Behind a charging cart's partition, each tray keeps eight notebook chargers, each up to 165 x 46 x 30 mm with its plugs and 0.7 kg, apart and cool. From the partition's rear face and mid-width, fixing holes lie in one level line at 95 and 285 mm either way, a door latch works from 177 mm back, a mains cord 8 mm thick runs upright 24 mm back at 290 mm to one side, and on that side the lid of a power box stands at 276.8 mm, with its screw heads at 274.6 mm but above or below every tray. Staff reach in by hand to lay chargers and leads, the room is warm but dry, and the cart maker needs 12,000 trays a year.

Eight chargers weigh 8 x 0.7 x 9.81 = 55 N, which a folded tray of 1.2 mm DC01 steel carries easily. Turret punching suits the repeated slots.

The floor is 546 x 170 mm. Chargers lie front to back, with about 67 mm of width each, so a 46 mm charger has room beside it for its cord and for air. Left loose, the chargers would slide together across gaps of about 21 mm when the cart rolls, so each tray comes with eight hook-and-loop straps of 20 x 200 mm, one round each charger and through the floor's slots on either side of it. The slots lie in two rows, 22.4 mm apart along each, with three to a charger in each row. The outer two reach 4.4 mm beyond the sides of a 46 mm charger, which lets the strap through, and the 12.4 mm of floor between one charger's slots and the next one's keeps neighbours at least that far apart. Forty-eight slots of 60 x 10 mm open three tenths of the floor.

The tray hangs from the partition by its 50 mm back flange. Both end flanges are as high and continue in ears that are riveted to the partition too, so they act as brackets under the floor's outer edge. The ears reach 295 mm, but they lie flat on the partition and pass behind the cord. The tray's body stops at 273 mm, 3.8 mm short of the power box's lid.

The rear rim is only 30 mm high, for easy reach. Rim and ends are hemmed, since hands pass over them.

The model, in CadQuery:

```python
"""Charger tray. Each end flange has an ear on the partition, and so braces the floor.

The origin is in the middle of the floor's underside; the partition's rear face is at y = -85, and +y points to the rear.
"""

import cadquery as cq

T = 1.2
RIVET_HOLE = 4.2
HEM = 6
TRAY_RIVET_XS = (-285, -95, 95, 285)
TRAY, TRAY_LEG, TRAY_RIM, TRAY_RIVET_UP = (546, 170), 50, 30, 38  # for eight chargers of 165 x 46 x 30 with their plugs, and their cords between them
TRAY_EAR, TRAY_EAR_ZS, TRAY_SLOT, TRAY_VENTS = 22, (8, 46), (60, 10), (75, 22.4, 2, 24)  # three slots to a charger in each row; its strap goes through the outer two of one row

HEMS = {"hem out": 1, "hem in": -1}
TRAY_LEGS = {90: (TRAY_RIM, "hem out"), 270: (TRAY_LEG,), 0: (TRAY_LEG, "hem in"), 180: (TRAY_LEG, "hem in")}


def flange(out, t, length, height, lip=None):
    """A flange along y, with its outside at x = out."""
    straight = height - (1.5 * t if lip in HEMS else 0)
    wall = (
        cq.Workplane("XZ")
        .moveTo(out - 2 * t - 1, 0)
        .lineTo(out - 2 * t, 0)
        .tangentArcPoint((out, 2 * t), relative=False)
        .lineTo(out, straight)
        .lineTo(out - t, straight)
        .lineTo(out - t, 2 * t)
        .tangentArcPoint((out - 2 * t, t), relative=False)
        .lineTo(out - 2 * t - 1, t)
        .close()
        .extrude(length / 2, both=True)
    )
    if lip in HEMS:
        step = t * HEMS[lip]
        start = out - t / 2 - step / 2
        hem = (
            cq.Workplane("XZ")
            .moveTo(start, straight - t)
            .lineTo(start, straight)
            .tangentArcPoint((start + 3 * step, straight), relative=False)
            .lineTo(start + 3 * step, straight - HEM)
            .lineTo(start + 2 * step, straight - HEM)
            .lineTo(start + 2 * step, straight)
            .tangentArcPoint((start + step, straight), relative=False)
            .lineTo(start + step, straight - t)
            .close()
            .extrude(length / 2, both=True)
        )
        wall = wall.union(hem)
    return wall


def tray(size, t, legs, holes):
    """A punched web, its outside on z = 0, with flanges folded up and the corners left open."""
    flat = [side - 4 * t for side in size]
    sheet = cq.Workplane("XY").box(*flat, t, centered=(True, True, False))
    for way, leg in legs.items():
        out, length = (size[1] / 2, flat[0]) if way % 180 else (size[0] / 2, flat[1])
        sheet = sheet.union(flange(out, t, length, *leg).rotate((0, 0, 0), (0, 0, 1), way))
    return sheet.cut(holes)


dy, dx, ny, nx = TRAY_VENTS
vents = cq.Workplane("XY").rarray(dx, dy, nx, ny).slot2D(*TRAY_SLOT, 90).extrude(2.5, both=True)

x, y, (low, high) = TRAY[0] / 2 - T, -TRAY[1] / 2, TRAY_EAR_ZS
ear_end = TRAY[0] / 2 + TRAY_EAR
ear = (
    cq.Workplane("XY", origin=(0, 0, low))
    .moveTo(x, y + T / 2 + 5)
    .lineTo(x, y + 2 * T)
    .tangentArcPoint((x + 2 * T, y), relative=False)
    .lineTo(ear_end, y)
    .lineTo(ear_end, y + T)
    .lineTo(x + 2 * T, y + T)
    .tangentArcPoint((x + T, y + 2 * T), relative=False)
    .lineTo(x + T, y + T / 2 + 5)
    .close()
    .extrude(high - low)
)

rivet_holes = (
    cq.Workplane("XZ", origin=(0, y, TRAY_RIVET_UP))
    .pushPoints([(rivet_x, 0) for rivet_x in TRAY_RIVET_XS])
    .circle(RIVET_HOLE / 2)
    .extrude(2.5, both=True)
)

result = (
    tray(TRAY, T, TRAY_LEGS, vents)
    .union(ear)
    .union(ear.mirror("YZ"))
    .cut(rivet_holes)
)
```
